Lower half of a sealed valve actuator's case. Origin: output axis at the underside; x runs toward the cable. Below, 8-32 screws at (-21.5, ±30.5) and (22.5, 22.5) hold the valve mount, centred by its 42.95 mm register, 1.3 high; two at (69.2, ±30.5) hold the user's bracket. At z = 19, 8-32 screws at the four outer positions hold the cover, and M3 screws at (-4, 23), (60, 18.5) and (16.5, -16.5) the gear frame. An 18.04 mm bush fits on the axis, its 22 mm flange at z = 8.5, above a 38 mm wheel. The motor hangs to z = 4. An M12 x 1.5 connector seats at x = 75.4, y = -19.2, z = 9.4. Loads: 1.8 N m and 1,160 N upward on the bush. IP66 in acid fumes. We need 2,000 a year; tooling must pay back within 6,000.

Gearbox, valve and bracket all locate on this piece, and it must stay tight. I die-cast it in A380: a die at about €25,000 adds some €4 over 6,000 units, while milling out the room would take far more time. Mounting face, register recess and bush bore are machined in one set-up. Powder coating keeps the fumes off.

The floor is 3 mm thick and rises into a dome over the wheel. A 25 mm hub on it gives the bush a 10.5 mm seat.

The rim is 4.5 mm wide, which holds a groove 2.5 wide and 1.35 deep. It squeezes a 1.78 mm cord by 0.43 / 1.78 = 24 %. The groove passes inboard of the corner screws, so their holes can run right through. The 8-32 hole at (22.5, 22.5) and the M3 holes lie inside it and are blind.

The outer walls lean by 1.2° of draft, so the connector gets its own pad, faced upright, for its seal to seat evenly.

The part in CadQuery (millimetres):

```python
"""Base."""

import cadquery as cq
from math import cos, pi, radians, tan

UNC_D = 4.17
UNC_DRILL = 3.5
M3_DRILL = 2.5
POST_XY = 22.5
REGISTER_D = 43
REGISTER_H = 1.5
KIT_HOLE = (POST_XY, POST_XY)  # third screw of the valve mount
CASE_L = 101.1
CASE_W = 71.4
CASE_R = 5.2
CASE_END = -26.7
CASE_X = CASE_END + CASE_L / 2
BASE_H = 19
SEAM = 0.4
DRAFT, CORE_DRAFT, STOCK = 1.2, 2.5, 0.5  # STOCK lies on cast faces that are machined
FLOOR_T, ROOF_T = 3, 2.5
CORNERS = [(CASE_X + i * 90.7 / 2, j * 61 / 2) for i in (-1, 1) for j in (-1, 1)]  # 8-32 mounting pattern
GROOVE_W = 2.5
GROOVE_H = 1.35
LAND = 1
PORT_X = 75.4
PORT_Y = -19.2
PORT_Z = 9.4
PORT_D = 12
PAD_R = 9
WELL_D, WELL_H, HUB_D, BOSS_D, KIT_BOSS_H = 40, 8.5, 25, 7.5, 15.5
BOSS_TAP, KIT_TAP = 9, 10.5
THROUGH = [(-4, 23), (60, 18.5)]
FRONT_FOOT = (16.5, -16.5)
FEET = [*THROUGH, FRONT_FOOT]
BUSH_D = 18
BUSH_FLANGE = 22


def slope(length, angle):
    return length * tan(radians(angle))


def turned(*points):
    """A round piece from its half section, given as (radius, place along the axis)."""
    return cq.Workplane("XZ").polyline(points).close().revolve(360, (0, 0, 0), (0, 1, 0))


def drill(d, depth):
    """What a drill takes out below the workplane, with its point."""
    tip = slope(d / 2, 31)
    return turned((0, 0), (d / 2, 0), (d / 2, -depth), (0, -depth - tip)).val()


def boss(place, d, floor, high):
    """A cast boss, d across at its top, with draft and a fillet at its foot."""
    foot = d / 2 + slope(high - floor, CORE_DRAFT)
    section = (
        cq.Sketch()
        .polygon([(0, floor - 1), (foot + 0.8, floor - 1), (foot + 0.8, floor), (foot, floor), (d / 2, high), (0, high), (0, floor - 1)])
        .vertices(cq.NearestToPointSelector((foot, floor, 0)))
        .fillet(0.8)
    )
    return cq.Workplane("XZ").placeSketch(section).revolve(360, (0, 0, 0), (0, 1, 0)).translate((*place, 0))


def case_outline(z):
    inset = slope(z, DRAFT)
    return cq.Sketch().rect(CASE_L - 2 * inset, CASE_W - 2 * inset).vertices().fillet(CASE_R - inset)


def seal_line(out=0):
    """The middle of the seal groove, which passes inboard of the screws, or a line beside it."""
    inset = slope(BASE_H, DRAFT) + LAND + GROOVE_W / 2 - out
    return (
        cq.Sketch()
        .rect(CASE_L - 2 * inset, CASE_W - 2 * inset)
        .vertices()
        .chamfer(11.5 + 2 * out * tan(pi / 8) * cos(pi / 4))
        .reset()
        .vertices()
        .fillet(7 + out)
    )


def base_casting():
    top, dome = BASE_H + STOCK, WELL_H + ROOF_T
    casting = (
        cq.Workplane("XY", origin=(CASE_X, 0, -STOCK))
        .placeSketch(case_outline(-STOCK))
        .extrude(top + STOCK, taper=DRAFT)
    )

    # seat of the connector
    pad_h = PORT_Z + PAD_R + STOCK
    pad = cq.Sketch().trapezoid(2 * PAD_R + 1.5, pad_h, 90 - CORE_DRAFT).vertices(">Y").fillet(PAD_R - 1)
    casting = casting.union(
        cq.Workplane("YZ", origin=(PORT_X - 3, PORT_Y, pad_h / 2 - STOCK)).placeSketch(pad).extrude(3)
    )

    room = (
        cq.Workplane("XY", origin=(CASE_X, 0, top))
        .placeSketch(seal_line(-GROOVE_W / 2 - LAND))
        .extrude(FLOOR_T - top, taper=CORE_DRAFT)
        .faces("<Z")
        .edges()
        .fillet(1)
    )
    casting = casting.cut(room)

    casting = (
        casting.union(boss((0, 0), WELL_D + 5, FLOOR_T, dome))
        .union(boss((0, 0), HUB_D, dome, top))
        .union(boss(KIT_HOLE, BOSS_D + 1.5, FLOOR_T, KIT_BOSS_H))
    )
    for place in FEET:
        casting = casting.union(boss(place, BOSS_D, FLOOR_T, top))

    # ties the dome over the well to the end wall
    tie = cq.Workplane("XY", origin=(-WELL_D / 2, 0, 1)).rect(8, 26).extrude(dome - 1, taper=CORE_DRAFT)

    # the well for the drive wheel
    roof = WELL_H - STOCK
    well = turned((0, -STOCK), (WELL_D / 2, -STOCK), (WELL_D / 2 - 0.45, roof - 0.6), (WELL_D / 2 - 1, roof), (0, roof))
    return casting.union(tie).cut(well)


top = cq.Workplane("XY", origin=(0, 0, BASE_H))
underside = cq.Workplane(cq.Plane((0, 0, 0), (1, 0, 0), (0, 0, -1)))
port = cq.Workplane("YZ", origin=(PORT_X, 0, 0))

# top and underside machined flat
base = base_casting().intersect(
    cq.Workplane("XY", origin=(CASE_X, 0, 0)).box(2 * CASE_L, 2 * CASE_W, BASE_H, centered=(True, True, False))
)
rim = max(base.faces(">Z").vals(), key=lambda face: face.Area())
base = base.newObject(rim.outerWire().Edges()).chamfer(SEAM)

seal = cq.Workplane("XY", origin=(CASE_X, 0, BASE_H))
groove = (
    seal.placeSketch(seal_line(GROOVE_W / 2))
    .extrude(-GROOVE_H)
    .cut(seal.placeSketch(seal_line(-GROOVE_W / 2)).extrude(-GROOVE_H))
)
base = base.cut(groove)

base = (
    base.copyWorkplane(top)
    .pushPoints([(0, 0)])
    .hole(BUSH_D, BASE_H)
    .pushPoints(CORNERS)
    .hole(UNC_D, BASE_H)
    .pushPoints(FEET)
    .hole(3, BOSS_TAP)
    .pushPoints(FEET)
    .cutEach(lambda loc: drill(M3_DRILL, BOSS_TAP + 1.5).moved(loc), True)
)
base = (
    base.copyWorkplane(underside)
    .pushPoints([(0, 0)])
    .hole(BUSH_FLANGE + 1, WELL_H)
    .pushPoints([(0, 0)])
    .hole(REGISTER_D, REGISTER_H)
    .pushPoints([(KIT_HOLE[0], -KIT_HOLE[1])])
    .hole(UNC_D, KIT_TAP)
    .pushPoints([(KIT_HOLE[0], -KIT_HOLE[1])])
    .cutEach(lambda loc: drill(UNC_DRILL, KIT_TAP + 2).moved(loc), True)
)
base = base.copyWorkplane(port).pushPoints([(PORT_Y, PORT_Z)]).hole(PORT_D, 11)

result = base
```
